This cover closes the mouth of a cooled, round sample well. A needle arm pushes it open and shut for every sample; by hand it swings 120°.

Datum: the pivot's axis, and the top of the fixed lid's roof as height 0.
- Lid: 154 mm radius at its foot, with a mouth of 120° from the x axis below, and a strip beyond that axis up to y 12. Its pivot is 12 mm across and ends at +10.5, on a 20 mm thrust ring 1 mm high. A screw and a washer on the pivot hold the cover down through a wave washer, 1 mm high as fitted. A rib 0.6 mm high stands on the lid's roof where the open cover lies.
- The hem rides on a 0.8 mm glide strip, on a track at height -26.3, radius 157 to 160.
- One end must pass over a rim of 143 to 154 mm radius, whose top is at -21.5.
- With x outward from the pivot, parallel to the shut cover's leading edge, and the cover lying toward -y, a grip is screwed on top at (60, -13) and (127, -22) with 3 mm countersunk screws from below. A magnet's face, 5 mm high from -7.5, stands at x 118, y 11.5.
- The arm passes 6.5 mm above the lid beyond 25 mm radius.

Side push: 10 N. Cold inside, damp outside. 1,000 a year.

A curved shell that turns closely over another suits a moulding. PC-ABS with a 2.5 mm wall carries the 10 N push.

The cover is a 122° sector, 2° more than the mouth's, with a strip beyond it up to y 11.5 at its foot, 0.5 mm short of the lid's edge. Its outer wall has a radius of 160 mm at the hem and leans in about 5°, which frees it from the mould. A raised hub with a 12.3 mm bore guides it on the pivot, and ends at +9.5 to leave 1 mm for the wave washer. The foot of the sleeve round that bore, level with the roof's underside, rests on the thrust ring, 1 mm above the lid and 0.4 mm above its rib.

The hem ends at -25.5, which leaves exactly the glide strip's 0.8 mm over the track. The leading wall turns inward and is notched to pass 0.6 mm over the rim. The notch leans 3.5°, so the mould's halves can shut along it. The wall's two end faces, up to 29 mm high, would drag if they stood parallel to the mould's pull. They lean in 0.5° toward the roof, which draws them in by 0.25 mm from hem to top, and so the gap to the lid's edge grows to nearly 0.8 mm at the roof.

A tab at x 118 holds the magnet's strike plate. The grip's screws are sunk in the roof, so their heads clear the lid. A rib on top, 2.5 mm high, ends at +6, which leaves 0.5 mm under the arm.

The part in CadQuery (millimetres):

```python
"""Carousel cover, about the pivot's axis; the top of the lid's roof, the brief's height 0, is at z = 127.5."""

import math
import cadquery as cq

WALL = 2.5
SHUT_OFF = 3.5  # degrees to the pull, of an edge along which a mould's halves meet
DECK_Z = 100
RIM_RI = 143
RIM_Z = 106
LID_FRONT = 12
CATCH_X = 118
STRIKE_TAB = (22, 2, 8.5)
STRIKE_Y = 10.4
STRIKE_DRAFT = 0.6
COVER_R, COVER_Z, COVER_HEM_Z, COVER_CLEAR, COVER_SECTOR = 160, 131, 102, 0.6, 122
COVER_RIB = [(-76, -133), (-49, -116), (-30, -64), (12, -24)]
HUB_D = 44
HUB_Z = 137
PIVOT_D = 12
GRIP_BOSSES = [(60, -13), (127, -22)]
CLEAR = {2.2: 2.4, 2.9: 3.2, 3: 3.4, 3.5: 3.9, 4: 4.5, 5: 5.5}


def rod(z, d, length, draft, way=1):
    """A round on the axis from z, up or down; with draft it narrows toward its far end."""
    far_r = d / 2 - length * math.tan(math.radians(draft))
    return cq.Workplane(obj=cq.Solid.makeCone(d / 2, far_r, length, cq.Vector(0, 0, z), cq.Vector(0, 0, way)))


def sector(radius, start, end):
    """Corners of a wedge that holds the sector between those angles."""
    angles = [math.radians(start + (end - start) * k / 4) for k in range(5)]
    return [(0, 0), *[(1.5 * radius * math.cos(a), 1.5 * radius * math.sin(a)) for a in angles]]


def cover_body(inset=0):
    """The cover as a whole drum, with a flat where its leading wall turns in over the rim."""
    foot = COVER_HEM_Z - bool(inset)
    toe = cq.Vector(COVER_R, -1, COVER_HEM_Z)
    heel = cq.Vector(RIM_RI + 1, LID_FRONT - 0.5, COVER_HEM_Z)
    out = (heel - toe).cross(cq.Vector(0, 0, 1)).normalized()
    drum = (
        cq.Workplane("XZ")
        .polyline([(0, foot), (COVER_R - inset, foot), (COVER_R - 2.5 - inset, COVER_Z - inset), (0, COVER_Z - inset)])
        .close()
        .revolve(360, (0, 0, 0), (0, 1, 0))
        .edges(">Z")
        .fillet(3.5 - inset)
    )
    beyond = (
        cq.Workplane(cq.Plane(toe - out * inset, normal=out + cq.Vector(0, 0, 0.04)))
        .rect(4 * COVER_R, 4 * COVER_R)
        .extrude(COVER_R)
    )
    hub = rod(COVER_Z - 4, HUB_D - 2 * inset, HUB_Z - COVER_Z + 4 - inset, 2)
    return drum.cut(beyond).union(hub)


def cover_sector():
    """What the cover keeps of the drum; its end faces lean in 0.5 degrees toward the roof, to leave the mould."""
    far = sector(COVER_R, -COVER_SECTOR, 0)[1:]
    deck = cq.Workplane("XY", origin=(0, 0, DECK_Z))
    # The first two corners lie within the hub's disc
    wedge = (
        deck.polyline([(LID_FRONT, LID_FRONT - 0.5), (0, 0), *far, (far[-1][0], LID_FRONT - 0.5)])
        .close()
        .extrude(50, taper=0.5)
    )
    disc = cq.Workplane("XY", origin=(0, 0, DECK_Z)).circle((HUB_D + 1) / 2).extrude(50)
    return wedge.union(disc)


def over_rim():
    """The room that the cover's leading wall leaves over the deck's rim."""
    top = RIM_Z + COVER_CLEAR
    return rod(top, 2 * (COVER_R - WALL - COVER_CLEAR), top - DECK_Z, -SHUT_OFF, way=-1)


def cover_rib(radius=12, width=3, height=2.5):
    """The rib on the roof, along a line with rounded corners."""
    spots = [cq.Vector(x, y, 0) for x, y in COVER_RIB]
    path = cq.Workplane("XY", origin=(0, 0, COVER_Z)).moveTo(*COVER_RIB[0])
    for before, corner, after in zip(spots, spots[1:], spots[2:]):
        back, on = (before - corner).normalized(), (after - corner).normalized()
        reach = radius / math.tan(back.getAngle(on) / 2)
        start, end = corner + back * reach, corner + on * reach
        path = path.lineTo(start.x, start.y).tangentArcPoint((end.x, end.y), relative=False)
    path = path.lineTo(*COVER_RIB[-1])
    section = cq.Plane(spots[0] + cq.Vector(0, 0, COVER_Z + height / 2), (0, 0, 1), spots[1] - spots[0])
    return cq.Workplane(section).rect(height, width).sweep(path)


seat = COVER_Z - WALL
under_roof = cq.Workplane(cq.Plane((0, 0, seat), (1, 0, 0), (0, 0, -1)))

# The tab for the catch's strike
strike_tab = (
    cq.Workplane(cq.Plane((CATCH_X, STRIKE_Y - STRIKE_TAB[1] / 2, seat), (1, 0, 0), (0, 0, -1)))
    .rect(STRIKE_TAB[0], STRIKE_TAB[1])
    .extrude(STRIKE_TAB[2], taper=STRIKE_DRAFT)
)
pivot_hole = cq.Workplane("XY", origin=(0, 0, seat)).circle((PIVOT_D + 0.3) / 2).extrude(HUB_Z - seat)

part = (
    cover_body()
    .cut(cover_body(WALL))
    .intersect(cover_sector())
    .cut(over_rim())
    .union(rod(seat, PIVOT_D + 5, HUB_Z - seat - 1, -1))
    .cut(pivot_hole)
    .union(cover_rib())
    .union(strike_tab)
)

# The grip's screws lie flush, to pass over the lid
result = (
    part.copyWorkplane(under_roof)
    .pushPoints([(x, -y) for x, y in GRIP_BOSSES])
    .cskHole(CLEAR[3], 6, 90, depth=WALL)
)
```
